Torch height is set by a rack on the back of the torch's brass barrel. You're designing the rack; measurements run down from the underside of the valve body above it.

The barrel is 32 mm across, from 5 to 222 mm down, with a flat 15.5 mm from its axis. The pinion has 17 teeth of module 0.8, 10 mm wide, and its axis is 27.5 mm from the barrel's. Over the full stroke it meets the rack from 37 to 177 mm down. The rack slides in a slot 10.15 mm wide, whose floor is 21.8 mm from the barrel's axis.

An M3 screw at 217.75 mm passes through the rack and barrel into the torch's head, and its own head is the upper stop. The torch weighs about 15 N; a hard turn of the knob gives 1 N m. Heat rises from the cut. 600 a year.

The pinion sets the height. Its pitch radius is 6.8 mm, so the rack's pitch line lies 20.7 mm from the barrel's axis and the tooth tips at 21.5. From the flat at 15.5 that makes a bar 6 mm high, with 0.3 mm to spare under the slot's floor. At 10 mm wide it covers the pinion and has 0.15 mm of play in the slot.

Drawn brass bar suits the barrel: the two expand alike and solder easily. I use soft solder, since brazing heat would anneal the teeth. A hard turn puts 1 / 0.0068 = 147 N on them.

The rack is 199 mm long, but the teeth run only from about 27 to 190 mm down. That covers the pinion's 37 to 177 mm with several teeth over at each end. Below them the bar stays plain, so the stop screw's head has a flat seat round its 3.1 mm hole.

CAD program (build123d, mm):

```python
"""Lift rack. z runs up from the underside of the valve body, so depths are negative; y runs back from the barrel's axis."""

import math
from dataclasses import dataclass
from build123d import *

RIGHT = (1, 0, 0)
FRONT = (0, -1, 0)
COARSE = {2.5: 0.45, 3: 0.5, 4: 0.7, 5: 0.8, 6: 1, 8: 1.25}  # ISO 261 pitches
POINT = 0.3  # length of a 118 degree drill's point, in diameters


@dataclass(frozen=True)
class Holes:
    """Like holes: their mouths, the way they run, their size and their full depth."""
    at: list
    way: tuple
    d: float
    depth: float
    kind: str = "drilled"  # or flat, reamed, bored, tapped
    lead: float = 0  # chamfer at the mouth
    fine: float = 0  # pitch of a fine thread
    runout: float = 2  # pitches that the drill goes deeper than the tap
    lead_angle: float = 90  # of the chamfer's cone

    @property
    def lead_depth(self):
        return self.lead / math.tan(math.radians(self.lead_angle / 2))

    @property
    def pitch(self):
        return self.fine or COARSE[self.d]

    @property
    def pilot(self):
        """Diameter and depth of the drilled hole."""
        if self.kind == "tapped":
            return round(self.d - self.pitch + 0.01, 1), self.depth + self.runout * self.pitch
        if self.kind in ("reamed", "bored"):
            return round(self.d - 0.2, 1) if self.d <= 13 else round(self.d) - 0.5, self.depth + 1
        return self.d, self.depth


@dataclass(frozen=True)
class Gear:
    module: float
    teeth: int
    width: float
    backlash: float = 0.08
    worm_d: float = 0  # pitch diameter of the single-start worm that drives it

    @property
    def d(self):
        return self.module * self.teeth

    @property
    def tip(self):
        return self.d + 2 * self.module

    @property
    def pitch(self):
        return math.pi * self.module

    @property
    def helix(self):
        return math.degrees(math.atan(self.module / self.worm_d)) if self.worm_d else 0


PRESSURE_ANGLE = 20
FLANK = math.tan(math.radians(PRESSURE_ANGLE))
BARREL_Z = (-222, -5)
BARREL_FLAT = 15.5
HOLDER_Z = (-58, 17)
LIFT_GEAR = Gear(0.8, 17, 10)
LIFT_Z = -20
LIFT_RACK_W = 10
LIFT_RACK_H = 6
TORCH_Z = 110  # the valve body's underside, over the level that HOLDER_Z and LIFT_Z are measured from; it can rise LIFT_UP more
LIFT_UP = 47
LIFT_STOP_Z = HOLDER_Z[0] - TORCH_Z - LIFT_UP - 2.75  # this screw holds the barrel to the head, and its own head is the upper stop
LIFT_RACK_Z, LIFT_GAPS = (BARREL_Z[0], -23), range(-24, 42)
LIFT_TIP_Y = BARREL_FLAT + LIFT_RACK_H
LIFT_RACK_HOLE = Holes([(0, LIFT_TIP_Y, LIFT_STOP_Z)], FRONT, 3.1, LIFT_RACK_H + 1)


def aim(at, z, x=None):
    """The place whose z axis, and x axis if given, point those ways."""
    return Plane(origin=at, x_dir=x, z_dir=z).location


def outline(points, plane=Plane.XY):
    with BuildSketch(plane) as sketch:
        with BuildLine():
            Polyline(*points, close=True)
        make_face()
    return sketch.sketch


def drill(*groups):
    """Cuts these holes in the part that is being built. Threads are plain, at the major diameter."""
    for holes in groups:
        r, (pilot_d, pilot_depth) = holes.d / 2, holes.pilot
        point = 0 if holes.kind in ("flat", "bored") else POINT * pilot_d
        corners = [(0, 0), (r + holes.lead, 0), (r, holes.lead_depth), (r, holes.depth), (pilot_d / 2, holes.depth), (pilot_d / 2, pilot_depth), (0, pilot_depth + point)]
        cutter = revolve(outline(list(dict.fromkeys(corners)), Plane.XZ), Axis.Z, mode=Mode.PRIVATE)
        with Locations(*[aim(at, holes.way) for at in holes.at]):
            add(cutter, mode=Mode.SUBTRACT)


def block(x, y, z, mode=Mode.ADD):
    """A box between two values along each axis."""
    with Locations((sum(x) / 2, sum(y) / 2, sum(z) / 2)):
        Box(abs(x[1] - x[0]), abs(y[1] - y[0]), abs(z[1] - z[0]), mode=mode)


def rack_gap(module, backlash):
    """A gap of the basic rack: (along the rack, over the pitch line)."""
    half = math.pi * module / 4 + backlash / 2
    return [(side * (half + h * FLANK), h) for side, h in ((-1, -1.25 * module), (1, -1.25 * module), (1, 1.2 * module), (-1, 1.2 * module))]


with BuildPart() as rack:
    block((-LIFT_RACK_W / 2, LIFT_RACK_W / 2), (BARREL_FLAT, LIFT_TIP_Y), LIFT_RACK_Z)
    gap = outline([(h, z) for z, h in rack_gap(LIFT_GEAR.module, LIFT_GEAR.backlash)], Plane.YZ)
    cutter = extrude(gap, LIFT_RACK_W, dir=RIGHT, mode=Mode.PRIVATE)
    with Locations(*[(-LIFT_RACK_W / 2, LIFT_TIP_Y - LIFT_GEAR.module, LIFT_Z - TORCH_Z + k * LIFT_GEAR.pitch) for k in LIFT_GAPS]):
        add(cutter, mode=Mode.SUBTRACT)
    drill(LIFT_RACK_HOLE)

result = rack.part
```
